- Job: carry the front of a 220 g toy that walks by swinging its body. The wheel rolls forward and locks backward, and it slews on the floor at each swing.
- 200,000 a year, two in each toy.
- Datum: the axle at the wheel's middle plane. X rearward, Z up.
- Axle: a fixed 2 mm steel pin, 9 mm above the floor, between leg bosses 10.9 mm apart.
- Pawl: pivots at X 5, Z 11.5, with its tip 9 mm from the pivot, pointing forward and down. It rests by its own weight and lies 2.9 to 5.3 mm to one side of the middle plane.
- The slot in the paw is 18.8 mm long and 11.4 mm wide.
- Worst load: a child twists the body with 0.45 N·m while the wheel stands locked, 15 N backward at the tread.
- Hard indoor floors, with dust and hair.

Acetal runs on a steel pin with little friction and needs no bush, so tread, ratchet and hub are one moulding with a 2.2 mm bore.

The tread is 5.5 mm wide and crowned, 18 mm across in the middle and 16.2 at its edges. It slews on a narrow contact and no edge digs in.

Beside it stand 16 saw teeth between 4.7 and 5.6 mm radius. At that radius the pawl comes in steeply, so the locking flanks lean to stand nearly square to it. The pawl's line passes about 3.66 mm from the axle, so 15 N at the tread becomes 15 × 9/3.66 = 37 N on one tooth. Over 2.3 mm of width and a flank of 1.06 mm that is 15 MPa.

Ring-shaped recesses from both ends leave walls of 1 to 2 mm, which cool evenly and stay round. The hub is 10.6 mm long, which keeps the wheel upright with 0.3 mm of end play.

CAD program (build123d, mm):

```python
"""Front wheel, about the middle of its axle. Here Z runs along the axle, with the ratchet toward +Z; X is rearward and Y is up."""

import math
from build123d import *

WHEEL_R = 9
SHAFT = 2
ROLLER_W = 5.5
HUB_W = 10.6
RATCHETS = {"hind": (24, 8.3, 7.3, 0.27), "front": (16, 5.6, 4.7, 0.5)}  # teeth, tip and root radius, and where in a pitch the tip begins


def turned(profile, at=Location()):
    """A solid of revolution about Z from (radius, height) corners."""
    return Solid.revolve(Face(Wire.make_polygon([(r, 0, z) for r, z in profile])), 360, Axis.Z).moved(at)


def spot(axis, p, level):
    """The point at p across an axis, and at level along it."""
    return Vector(*{"x": (level, *p), "y": (p[0], level, p[1]), "z": (*p, level)}[axis])


def slab(axis, corners, start, end, draft=0.0, round=0.0):
    """A polygon drawn along an axis: true to size at start, and narrower by its draft toward end."""
    wire = Wire.make_polygon([spot(axis, p, start) for p in corners])
    return drawn(wire.fillet_2d(round, wire.vertices()) if round else wire, spot(axis, (0, 0), end - start), draft)


def drawn(wire, way, draft):
    face = Face(wire)
    if face.normal_at().dot(way) < 0:
        face = Face(Wire([e.reversed() for e in wire.order_edges()[::-1]]))
    face = face if face.normal_at().dot(way) > 0 else -face
    return Solid.extrude_taper(face, way, draft) if draft else Solid.extrude(face, way)


def polar(p, r, degrees):
    return (p[0] + r * math.cos(math.radians(degrees)), p[1] + r * math.sin(math.radians(degrees)))


def ratchet(kind):
    """Saw teeth that lift the pawl as the wheel rolls forward."""
    count, tip, root, crest = RATCHETS[kind]
    return [polar((0, 0), r, (k + part) * 360 / count) for k in range(count) for r, part in ((root, 0), (root, 0.22), (tip, crest), (tip, crest + 0.16))]


def wheel(kind, tread):
    half, root = HUB_W / 2, RATCHETS[kind][2]
    with BuildPart() as part:
        add(turned([(SHAFT / 2 + 0.1, -half), (2.2, -half), (2.25, tread[0][1]), *tread, (root - 0.5, tread[-1][1]), (root - 0.5, half), (SHAFT / 2 + 0.1, half)]))
        add(slab("z", ratchet(kind), tread[-1][1] - 0.01, half - 0.1))
        add(turned([(2.25, half + 1), (root - 1.2, half + 1), (root - 1.3, tread[0][1] + 1.5), (2.35, tread[0][1] + 1.5)]), mode=Mode.SUBTRACT)
        Cylinder(SHAFT / 2 + 0.1, 2 * HUB_W, mode=Mode.SUBTRACT)
    return part


w = ROLLER_W / 2
with BuildPart() as roller:
    add(wheel("front", [(WHEEL_R - 2, -w), (WHEEL_R - 2, w)]).part)
    with BuildSketch(Plane.XZ):  # crowned tread
        with BuildLine():
            ThreePointArc((WHEEL_R - 0.9, -w), (WHEEL_R, 0), (WHEEL_R - 0.9, w))
            Polyline((WHEEL_R - 0.9, w), (WHEEL_R - 2.1, w), (WHEEL_R - 2.1, -w), (WHEEL_R - 0.9, -w))
        make_face()
    revolve(axis=Axis.Z)
    add(turned([(4.9, -w - 1), (WHEEL_R - 2, -w - 1), (WHEEL_R - 2.1, w - 1.5), (5, w - 1.5)]), mode=Mode.SUBTRACT)

result = roller.part
```
